On a levelling crank, two tie rods are bolted close together. One of them has to sit farther forward, and this piece holds it there. The datum is the crank's pad.
- Pad: aluminium, 16 mm across, with an M8 thread.
- Rod end's ball: 12 mm wide, with flat faces 10.4 mm across. Its centre must lie 19 mm in front of the pad.
- One M8 bolt clamps ball and spacer to the pad at 25 N m, about 15.6 kN.
- The other rod, 12.7 mm thick, crosses with its centre line 7.6 mm in front of the pad. At the crank's limit it comes within 20.7 mm of the bolt's axis; it should still clear if the arm overshoots by 5°, at 12.8 mm.
- 40 a year.

Half the ball's width is 6 mm, so the spacer is 13 mm long. The passing rod limits its thickness: at 12.8 mm between centres, less 6.35 mm of rod, a radius of 6.5 mm would touch. A 12 mm body leaves about 0.4 mm in that overshoot and 8 mm at the normal limit.

The two ends see very different pressure. The ball's narrow face touches only about 27 mm², so 15.6 kN presses it at 580 MPa. Soft steel would let it sink in and the bolt would lose its tension. Hence 42CrMo4, turned soft, then hardened and tempered.

At the other end lies aluminium, so there the spacer has a flange 16 mm across and 1.5 mm thick. It spreads the load over about 133 mm², or 117 MPa. The flange stays low, where the passing rod's round side leaves room. The bore is 8.2 mm, an easy fit on the bolt.

CAD program (build123d, mm):

```python
"""Eye spacer."""

from build123d import *

LEAD_IN = 0.4  # the spacer's end edges are chamfered by half of this
POST_BORE = 8.2
EYE_BOSS = 16
EYE_SPACER_D, EYE_SPACER_L, EYE_SPACER_FLANGE_T = 12, 13, 1.5  # sets the long rod in front of the short one


def section(*points):
    """Half the section of a turned piece, from (diameter, z) corners."""
    with BuildSketch(Plane.XZ) as half:
        Polygon(*[(d / 2, z) for d, z in points], align=None)
    return half.sketch


def sleeve_profile(*steps, edge=LEAD_IN / 2):
    """The outside of a sleeve, from the (diameter, z) at which each step ends."""
    starts = [0] + [z for _, z in steps]
    (first, _), *middle, (last, length) = [corner for (d, z), start in zip(steps, starts) for corner in ((d, start), (d, z))]
    return [(first - 2 * edge, 0), (first, edge), *middle, (last, length - edge), (last - 2 * edge, length)]


def sleeve_section(profile, bore):
    edge, length = profile[1][1], profile[-1][1]
    return section((bore + 2 * edge, 0), *profile, (bore + 2 * edge, length), (bore, length - edge), (bore, edge))


def eye_spacer_profile():
    return sleeve_profile((EYE_BOSS, EYE_SPACER_FLANGE_T), (EYE_SPACER_D, EYE_SPACER_L))


profile = eye_spacer_profile()
bore = POST_BORE

with BuildPart() as sleeve:
    revolve(sleeve_section(profile, bore), axis=Axis.Z)

result = sleeve.part
```
